A bevel pinion in a lathe chuck tries to climb out of the rim whenever the key is turned. This pin holds it in, and it must come out for service.

Sizes in mm; depth runs from the floor of the pin's pocket, along the pin. The pocket is 10 across and 3.5 deep, and a back plate covers it flat. Below lies a hole tapped M6 to depth 11.5, with its first 1.5 opened to 6.6, then a plain 5 bore to depth 38.5. The pinion's axis crosses at depth 22.5, 13.5 to one side. Its 29.95 head turns in a 30 seat and has a groove 5.2 wide with a 21.5 floor.

Thrust on the pin reaches 2.2 kN while the groove wall slides past. It is greased. The yearly number is 9,000.

The pin needs a thread at one end and a plain bearing length at the other. The shank is 4.8 mm, which leaves 0.2 mm in the bore and 0.4 mm in the groove. At 37 mm long it reaches more than 4 mm into solid iron beyond the pinion seat. It is therefore held on both sides, and shear is only 2,200 / (2 × 18.1) = 61 MPa.

Contact is harsher. The groove wall touches along a line about 13 mm long, at roughly 1,600 MPa. For that reason the pin is hardened to 38 HRC; wear there still has to be tested.

At 9,000 a year, cold heading 23MnB4 forms head and slot without cutting, and the thread is rolled. The 10 mm thread has 8.5 mm engaged below the relief. A head 9 mm across and 3.2 mm high stays 0.3 mm under the back plate.

The part in FreeCAD (millimetres):

```python
"""Retaining pin. The origin lies under the head; the shank points to -z."""

import FreeCAD as App
import Part
from FreeCAD import Vector

PIN_TAP = (6, 5, 15, 42)
PIN_D = 4.8
PIN_L = 37
PIN_THREAD_L = 10
PIN_HEAD_D = 9
PIN_HEAD_H = 3.2
PIN_SLOT_W = 1.6
PIN_SLOT_H = 1.6

shank = Part.makeCylinder(PIN_D / 2, PIN_L - PIN_THREAD_L - 1, Vector(0, 0, -PIN_L))
cone = Part.makeCone(PIN_D / 2, PIN_TAP[0] / 2, 1, Vector(0, 0, -PIN_THREAD_L - 1))
thread = Part.makeCylinder(PIN_TAP[0] / 2, PIN_THREAD_L, Vector(0, 0, -PIN_THREAD_L))
head = Part.makeCylinder(PIN_HEAD_D / 2, PIN_HEAD_H)
pin = shank.multiFuse([cone, thread, head]).removeSplitter()

slot = Part.makeBox(2 * PIN_HEAD_D, PIN_SLOT_W, 2 * PIN_SLOT_H,
                    Vector(-PIN_HEAD_D, -PIN_SLOT_W / 2, PIN_HEAD_H - PIN_SLOT_H))
pin = pin.cut(slot)

result = pin
Part.show(result)
```
